The outer side plate of a quadcopter's track holds one end of every roller and pulley, 20 mm from an inner plate. From the oval's middle (x along, z up), M3 roller axles sit at (0, -73), (±75, -73), (±128.6, -51.6), (±150, 0) and (±126.9, 49.9), and an M3 tensioner mount at (0, 69). Pulley bearings, 7 mm outside, are at (±75, 70) and 3 mm roller pins at (±58.4, 68); these must line up with the inner plate. M2 spacers may go anywhere clear of the belt, whose back runs 81.4 mm below the middle and 158.4 mm out at the ends; on top it passes under the pins' rollers, 62 mm above the middle, and dips to 50.4 mm at x = 0. M3 bracket screws are at x ±69 and ±81, z = -27.9, under a stop at z = -23.9; at x ±75 a motor screw's head, 5.7 mm across, hangs 1.65 mm below the stop and reaches into the plate's plane. Propellers of 62.5 mm radius turn about x ±75, 0 to 7 mm above the middle, right through the plate's plane. A roll-over puts 45 N sideways on a pulley corner. The plate must come off for belt changes. Ten a year, in damp dust.

The propellers sweep through this plate, so it can only be a rim round an open middle. It is 2 mm sheet of 6061-T6, laser-cut: 302 × 148 mm without its bosses, with a rim 10 mm deep and 9 mm at the ends. The hollow is stretched by 1 mm each way there, which leaves the blades about 5 mm.

Two uprights, 20 mm wide, rise from the lower rim to the stop and end below the blades. Their tops are notched for screw heads. Round bosses, 9 mm at the axles and 14 mm at the bearings, carry the holes that reach past the rim or come too near its edge. Twelve M2 spacer holes tie the two plates into one frame against a sideways push.

Plates drilled apart would put bearings and pins out of line. This one is bolted to its inner partner, and the 7 mm and 3 mm seats are drilled and reamed through both. The pair then stays together. Small lead-ins help the plate slide back on after a belt change.

The part in CadQuery (millimetres):

```python
"""Outer oval, drawn flat from its middle: y here is the brief's z, and the face on z = 0 looks toward the inner plate."""

import math
import cadquery as cq

M2_CLEAR, M3_CLEAR = 2.2, 3.2
M3_WIDE = 3.4
STATION_X = 75  # rotors, uprights, drive pulleys and the outer ground rollers
BELT_BACK, BELT_LAND = 0.85, 0.38  # outside and inside the pitch line
TOOTH_H = 1.17
ROLLER_D = 12
SPIGOT_D = 3
EDGE_BREAK = 0.3
ARC_X = 77
RIM_R = 69
RIM_DEPTH = 10
OVAL_T = 2
HOLLOW_X = ARC_X + 1  # leaves the blades 5 of room
ROLLER_ORBIT, UPPER_ORBIT, ROLLER_ANGLE, ROLLER_BOSS_D = 73, 70.5, 45, 9
SPACER_ORBIT = 67.5
SPACER_ANGLES = (-67.5, -22.5, 22.5, 67.5)
SPACER_X = 37
OVAL_Z = ROLLER_ORBIT + ROLLER_D / 2 + TOOTH_H + BELT_LAND + BELT_BACK
UPRIGHT_W, UPRIGHT_BLEND, BOSS_BLEND = 20, 6, 2
BEARING_BOSS_D = 14
DRIVE_RISE = 70
SNUB_AT = (58.4, 68)  # keeps six teeth in mesh, and holds the belt down in the last groove
GEAR_PILOT_D = 7
SEAT_D = GEAR_PILOT_D  # H7 in both plates; the bearing slides in it, so that the outer plate lifts off
ARM_Z = 60
BRACKET_T = 2.5
LUG_X = (3, 9)
BRACKET_SCREW_X, BRACKET_SCREW_DROP, HEAD_ROOM = sum(LUG_X) / 2, 6.5, (6.4, 2)
UPRIGHT_TOP = ARM_Z - BRACKET_T
QUADRANTS = [(-1, -1), (1, -1), (-1, 1), (1, 1)]  # lower left, lower right, upper left, upper right


def four(x, y):
    return [(sx * x, sy * y) for sx, sy in QUADRANTS]


def on_arcs(places):
    return [(s * (ARC_X + radius * math.cos(math.radians(a))), radius * math.sin(math.radians(a))) for s in (-1, 1) for radius, a in places]


RIM_ROLLERS = [(x, -ROLLER_ORBIT) for x in (-STATION_X, 0, STATION_X)] + on_arcs([(ROLLER_ORBIT, -ROLLER_ANGLE), (ROLLER_ORBIT, 0), (UPPER_ORBIT, ROLLER_ANGLE)])
RIM_SPACERS = four(SPACER_X, RIM_R) + on_arcs([(SPACER_ORBIT, a) for a in SPACER_ANGLES])
PULLEYS = [(-STATION_X, DRIVE_RISE), (STATION_X, DRIVE_RISE)]
SNUBS = [(-SNUB_AT[0], SNUB_AT[1]), SNUB_AT]
GUIDE_POINT = (0, RIM_R)
BRACKET_SCREWS = [(x + dx, ARM_Z - BRACKET_SCREW_DROP - OVAL_Z) for x in (-STATION_X, STATION_X) for dx in (-BRACKET_SCREW_X, BRACKET_SCREW_X)]


def on_rim_edge(v):
    edges = ((ARC_X, RIM_R + RIM_DEPTH / 2), (HOLLOW_X, RIM_R - RIM_DEPTH / 2))
    return any(abs(math.hypot(max(abs(v.x) - x, 0), v.y) - r) < 0.001 for x, r in edges)


def on_boss(v, places, d):
    return any(abs(math.dist((v.x, v.y), p) - d / 2) < 0.001 for p in places)


def on_upright_side(v):
    return abs(abs(abs(v.x) - STATION_X) - UPRIGHT_W / 2) < 0.01


upright_top = UPRIGHT_TOP - OVAL_Z
outer_d, hollow_d = 2 * RIM_R + RIM_DEPTH, 2 * RIM_R - RIM_DEPTH
hollow = cq.Workplane("XY").slot2D(2 * HOLLOW_X + hollow_d, hollow_d).extrude(OVAL_T)
uprights = (
    cq.Workplane("XY")
    .pushPoints([(x, (upright_top - RIM_R) / 2) for x in (-STATION_X, STATION_X)])
    .rect(UPRIGHT_W, upright_top + RIM_R)
    .extrude(OVAL_T)
)
# room for the head of a motor screw
head_room = (
    cq.Workplane("XY")
    .pushPoints([(-STATION_X, upright_top), (STATION_X, upright_top)])
    .rect(HEAD_ROOM[0], 2 * HEAD_ROOM[1])
    .extrude(OVAL_T)
    .edges("|Z")
    .fillet(1)
)

plate = (
    cq.Workplane("XY")
    .slot2D(2 * ARC_X + outer_d, outer_d)
    .extrude(OVAL_T)
    .cut(hollow)
    .union(uprights)
    .edges("|Z")
    .filter(lambda e: on_upright_side(e.Center()) and e.Center().y < upright_top - 1)
    .fillet(UPRIGHT_BLEND)
    .edges("|Z")
    .filter(lambda e: abs(e.Center().y - upright_top) < 0.01)
    .fillet(BOSS_BLEND)
    .cut(head_room)
)

for places, d in ((RIM_ROLLERS, ROLLER_BOSS_D), (PULLEYS, BEARING_BOSS_D)):
    bosses = cq.Workplane("XY").pushPoints(places).circle(d / 2).extrude(OVAL_T)
    plate = (
        plate.union(bosses)
        .edges("|Z")
        .filter(lambda e: on_boss(e.Center(), places, d) and on_rim_edge(e.Center()))
        .fillet(BOSS_BLEND)
    )

plate = (
    plate.copyWorkplane(cq.Workplane("XY", origin=(0, 0, OVAL_T)))
    .pushPoints([*RIM_ROLLERS, GUIDE_POINT])
    .hole(M3_CLEAR)
    .pushPoints(BRACKET_SCREWS)
    .hole(M3_WIDE)
    .pushPoints(RIM_SPACERS)
    .hole(M2_CLEAR)
)

for places, d in ((PULLEYS, SEAT_D), (SNUBS, SPIGOT_D)):  # reamed, with lead-ins
    plate = (
        plate.copyWorkplane(cq.Workplane("YX"))
        .pushPoints([(y, x) for x, y in places])
        .cskHole(d, d + 2 * EDGE_BREAK, 90)
    )

result = plate
```
